On the deck of a syringe pump, this block seats the syringe barrel (15 to 47 mm across) and anchors the drive; spills and alcohol reach it, and 400 are made a year. From the middle of its left face at deck level, two 6 mm guide rods enter at y = ±29 and a lead screw at y = 0, all 12 mm up, the screw in a 6 x 19 x 6 mm ball bearing that is held by a 40 x 20 mm plate with M4 screws at y = ±14; M4 deck screws come from below at x = 26 and 55, y = ±21, M4 clamp posts stand at x = 28, y = ±32, and an M4 stud enters each side at x = 12, 23.5 mm up. The barrel's flange pushes on the left face with 280 N while the screw pulls the other way with about 390 N, and the deck offers 74 mm of length and 85 mm of width.

Both forces meet in this block, so it is solid: 6061 aluminium, milled and anodised, 65 x 80 x 35 mm. The 80 mm width leaves 8 mm from each post's centre to the edge.

The V is 120 degrees wide. A 47 mm barrel touches it 31 mm above the deck, inside the block's height; a 90 degree V would need a taller block and lift the barrel further. Its apex is 24.5 mm up, with a 4.8 mm root radius, which leaves 3.7 mm of metal above the bearing's bore and 2.7 mm above its plate's recess.

The bearing sits against a lip with a 15.9 mm opening, and stands 0.1 mm proud of a recess 4 mm deep, so the plate clamps its outer ring. The recess keeps plate and screw heads below the face that the flange bears on.

Bearing seat and rod bores, 12 mm deep, are cut in one set-up to keep screw and rods parallel. Set screws from below lock the rods.

The part in CadQuery (millimetres):

```python
"""Holder."""

from math import radians, tan
import cadquery as cq

AXIS_H = 12
BLOCK_W = 80
ROD_D = 6
ROD_Y = (-29, 29)
ROD_SEAT = 12
HOLDER_L = 65
HOLDER_H = 35
HOLDER_R = 4
HOLDER_SCREWS = [(x, y) for x in (26, 55) for y in (-21, 21)]
VEE_SLOPE, VEE_H, VEE_ROOT = 30, 24.5, 4.8  # a round root
TAP_DRILL_M4, TAP_DEEP, DRILL_DEEP = 3.3, 12, 15
BIG_BEARING, BIG_LIP_D, NUT_ROOM = (6, 19, 6), 15.875, 20  # the 626 is clamped by both rings, and takes the thrust both ways
RECESS, RECESS_DEEP, BEARING_PROUD = (41, 21), 4, 0.1
BEARING_SCREWS_Y = (-14, 14)
BIG_BEARING_X = RECESS_DEEP - BEARING_PROUD
BRACKET_KNOB = (12, 23.5)
POST_X = 28
POST_Y = (-32, 32)
BRACKET_SEATS = [
    cq.Plane((BRACKET_KNOB[0], side * BLOCK_W / 2, BRACKET_KNOB[1]), (1, 0, 0), (0, side, 0)) for side in (-1, 1)
]
FRONT = cq.Plane((0, 0, AXIS_H), (0, 1, 0), (-1, 0, 0))
RECESS_FLOOR = cq.Plane((RECESS_DEEP, 0, AXIS_H), (0, 1, 0), (-1, 0, 0))
BOTTOM = cq.Plane((0, 0, 0), (1, 0, 0), (0, 0, -1))
TOP = cq.Plane((0, 0, HOLDER_H), (1, 0, 0), (0, 0, 1))


def blind_holes(body, plane, points, d=4, thread=TAP_DEEP, drill_d=TAP_DRILL_M4, drill=DRILL_DEEP):
    """Tapped holes that go down from the plane."""
    return (
        body.copyWorkplane(cq.Workplane(plane))
        .pushPoints(points).hole(d, thread)
        .pushPoints(points).hole(drill_d, drill)
    )


def vee(apex, slope=VEE_SLOPE, reach=30):
    """The corners of a V that opens upward from its apex."""
    rise = apex + reach * tan(radians(slope))
    return [(0, apex), (reach, rise), (-reach, rise)]


holder = (
    cq.Workplane("XY")
    .box(HOLDER_L, BLOCK_W, HOLDER_H, centered=(False, True, False))
    .edges("|X and >Z").fillet(HOLDER_R)
    .cut(cq.Workplane("YZ").polyline(vee(VEE_H)).close().extrude(HOLDER_L))
    .edges(cq.selectors.NearestToPointSelector((HOLDER_L / 2, 0, VEE_H))).fillet(VEE_ROOT)
)

# the bearing plate lies sunk
holder = holder.cut(cq.Workplane("YZ", origin=(0, 0, AXIS_H)).slot2D(*RECESS).extrude(RECESS_DEEP))

holder = (
    holder.copyWorkplane(cq.Workplane(FRONT))
    .pushPoints([(0, 0)])
    .cboreHole(BIG_LIP_D, BIG_BEARING[1], BIG_BEARING_X + BIG_BEARING[2], NUT_ROOM)
    .pushPoints([(y, 0) for y in ROD_Y])
    .hole(ROD_D, ROD_SEAT)
)
holder = blind_holes(holder, RECESS_FLOOR, [(y, 0) for y in BEARING_SCREWS_Y])
holder = blind_holes(holder, BOTTOM, HOLDER_SCREWS)
holder = blind_holes(holder, TOP, [(POST_X, y) for y in POST_Y])
for seat in BRACKET_SEATS:
    holder = blind_holes(holder, seat, [(0, 0)])

# set screws of the rods
holder = (
    holder.copyWorkplane(cq.Workplane(BOTTOM))
    .pushPoints([(ROD_SEAT / 2, y) for y in ROD_Y])
    .hole(4, AXIS_H)
)

result = holder
```
